Two of these close the short sides of a pool robot's filter basket, 200,000 a year. Each holds a pleated polyester pack, 76 x 124 mm and 7 mm deep, which is glued in. The basket's wall is 2.2 mm thick, with a window 80.3 mm wide and 128.3 mm high and corners of 5 mm radius. Measured from the wall's inner face at the window's middle: an inner net basket hangs 8 mm inside, and only 5 mm at the window's top; outside, guide fins stand 41 mm to each side. Water flows outward, and a clogged pack sees up to 0.1 bar. The owner takes the part out from inside the basket by hand, rinses it and puts it back.

A clogged pack pushes outward with 76 x 124 x 0.01 = 94 N. So the frame goes in from inside, and a flange 86 x 134 mm and 2 mm thick bears on the wall round the window. No catch carries that load.

The pack sits in a pocket that opens inward. Its edges rest on a ledge, and a cross of ribs, 3.2 mm wide and 4.5 mm deep, backs its middle. ABS is chosen because glue holds on it, which it hardly does on PP.

Four barbs on the long edges snap out behind the wall and keep the frame from falling inward. They stand 0.65 mm proud, and 0.5 mm of that lies behind the wall. Catching faces square to the push would lock there, and a hand couldn't push the frame back out. So these faces slope at 45 degrees, from 2.3 mm outside the wall's inner face at the body to 2.95 mm at the barb's crest. By estimate, the frame's side yields 0.5 mm at a barb to about 30 N. With a friction of 0.3 between ABS and the PP wall, the push is then 30 x (1 + 0.3) / (1 - 0.3) = 56 N a barb, which a thumb can give, one barb after another. The flange is notched beside each barb. The mould's core reaches the barb's back through that notch, so no slide is needed.

The body is 80 mm wide, 0.15 mm clear of the window on each side, and passes between the guide fins.

The model, in build123d:

```python
"""Short panel. The origin is the window's middle on the wall's inner face; z points outward through the wall, and y up."""

from math import atan2, copysign, cos, degrees, radians, sin, tan
from build123d import *

DRAFT = 1
BASKET_WALL = 2.2
PANEL_H = 128
LONG_PANEL = 184
SHORT_PANEL = 80
PANEL_RIB = 4.5
PLEAT_DEPTH = 7
PANEL_NOTCH = (28, 34)


def spot(u, v, w, axis):
    return Vector({"z": (u, v, w), "y": (u, w, v), "x": (w, u, v)}[axis])


def rect(u0, u1, v0, v1, r=0):
    return [(u0, v0, r), (u1, v0, r), (u1, v1, r), (u0, v1, r)]


def corners(sketch):
    """Each corner with its radius and the directions to its two neighbours."""
    at = [Vector(p[0], p[1]) for p in sketch]
    return [(p, sketch[k][2] if len(sketch[k]) > 2 else 0, (at[k - 1] - p).normalized(), (at[(k + 1) % len(at)] - p).normalized())
            for k, p in enumerate(at)]


def grown(sketch, by):
    """The sketch offset outward (inward if negative)."""
    hand = copysign(1, sum(a[0] * b[1] - a[1] * b[0] for a, b in zip(sketch, [*sketch[1:], sketch[0]])))
    out = []
    for p, r, back, on in corners(sketch):
        n1, n2 = Vector(-back.Y, back.X) * hand, Vector(on.Y, -on.X) * hand
        q = p + (n1 + n2) * (by / (1 + n1.dot(n2)))
        out.append((q.X, q.Y, r and max(r + by * copysign(1, hand * on.cross(back).Z), 0.2)))
    return out


def outline(sketch, w=0, axis="z"):
    """The sketch as a closed wire of lines and arcs at level w."""
    ends, edges = [], []
    for p, r, back, on in corners(sketch):
        half = radians(back.get_angle(on)) / 2
        arc = (p + back * (r / tan(half)), p + (back + on).normalized() * (r / sin(half) - r), p + on * (r / tan(half))) if r else (p,)
        ends.append([spot(q.X, q.Y, w, axis) for q in arc])
    for arc, following in zip(ends, [*ends[1:], ends[0]]):
        if len(arc) > 1:
            edges.append(Edge.make_three_point_arc(*arc))
        if (following[0] - arc[-1]).length > 1e-6:
            edges.append(Edge.make_line(arc[-1], following[0]))
    return Wire(edges)


def stack(levels, axis="z"):
    """A ruled loft through (sketch, level) pairs."""
    return Solid.make_loft([outline(sketch, w, axis) for sketch, w in levels], ruled=True)


def pad(sketch, a, b, draft=0, axis="z"):
    """The sketch extruded from level a, where it has its size, to level b; draft narrows it on the way."""
    if draft:
        return stack([(sketch, a), (grown(sketch, -abs(b - a) * tan(radians(draft))), b)], axis)
    return Solid.extrude(Face(outline(sketch, a, axis)), spot(0, 0, b - a, axis))


def turned(sketch, centre=(0, 0), axis="z"):
    """A sketch of (radius, level) revolved about the axis through centre."""
    plane = Plane(spot(*centre, 0, axis), x_dir=spot(cos(1), sin(1), 0, axis), z_dir=spot(cos(1), sin(1), 0, axis).cross(spot(0, 0, 1, axis)))
    return Solid.revolve(plane * Face(outline(sketch)), 360, Axis(spot(*centre, 0, axis), spot(0, 0, 1, axis)))


def peg(d, centre, a, b, draft=0, axis="z"):
    """A round post or hole of diameter d at level a; draft narrows it toward b."""
    return turned([(0, a), (d / 2, a), (d / 2 - abs(b - a) * tan(radians(draft)), b), (0, b)], centre, axis)


def cut(*shapes):
    add(list(shapes), mode=Mode.SUBTRACT)


def panel_window(width, by=0):
    """The body's outline, grown by a margin. Only a sister part, LONG_PANEL wide, has the notch in its lower edge."""
    (wide, high), low, (first, *others) = PANEL_NOTCH, -PANEL_H / 2, rect(-width / 2, width / 2, -PANEL_H / 2, PANEL_H / 2, 5)
    notch = [(-wide / 2, low, 5), (-wide / 2, low + high, 4), (wide / 2, low + high, 4), (wide / 2, low, 5)] if width == LONG_PANEL else []
    return grown([first, *notch, *others], by)


def panel_barbs():
    return [(way, v) for way in (1, -1) for v in (-PANEL_H / 4, PANEL_H / 4)]


def barb_notch(width, way, v):
    return rect(way * (width / 2 - 0.05), way * (width / 2 + 4), v - 5, v + 5)


width = SHORT_PANEL

top, catch, slant = PLEAT_DEPTH + PANEL_RIB, BASKET_WALL + 0.1, degrees(atan2(PANEL_H - 9, width - 9))
rib = pad(rect(-width, width, -1.6, 1.6), PLEAT_DEPTH, top, DRAFT)
ribs = [rib, rib.rotate(Axis.Z, 90)]
if width == LONG_PANEL:
    ribs += [rib.rotate(Axis.Z, way * slant) for way in (1, -1)]
    ribs += [peg(17, (way * u, v), PLEAT_DEPTH, PLEAT_DEPTH + 2.5) for way in (1, -1) for u, v in ((width / 4, PANEL_H / 2 - 4), (width / 2 - 4, PANEL_H / 2 - 22))]
with BuildPart() as panel:
    add([pad(panel_window(width, 3), -2, 0), pad(panel_window(width), 0, top, DRAFT)])
    cut(pad(panel_window(width, -2), -2, PLEAT_DEPTH, DRAFT))
    cut(pad(panel_window(width, -4.5), PLEAT_DEPTH, top, -DRAFT).cut(*ribs))
    cut(*(pad(barb_notch(width, way, v), -2, 0) for way, v in panel_barbs()))
    # The barbs' catching faces slope at 45 degrees, so that a hand can push the panel out
    add([pad([(way * (width / 2 + u), z) for u, z in ((-1, catch - 1), (0.65, catch + 0.65), (0.65, catch + 0.8), (-0.2, catch + 4), (-1, catch + 4))],
             v - 5, v + 5, axis="y") for way, v in panel_barbs()])

result = panel.part
```
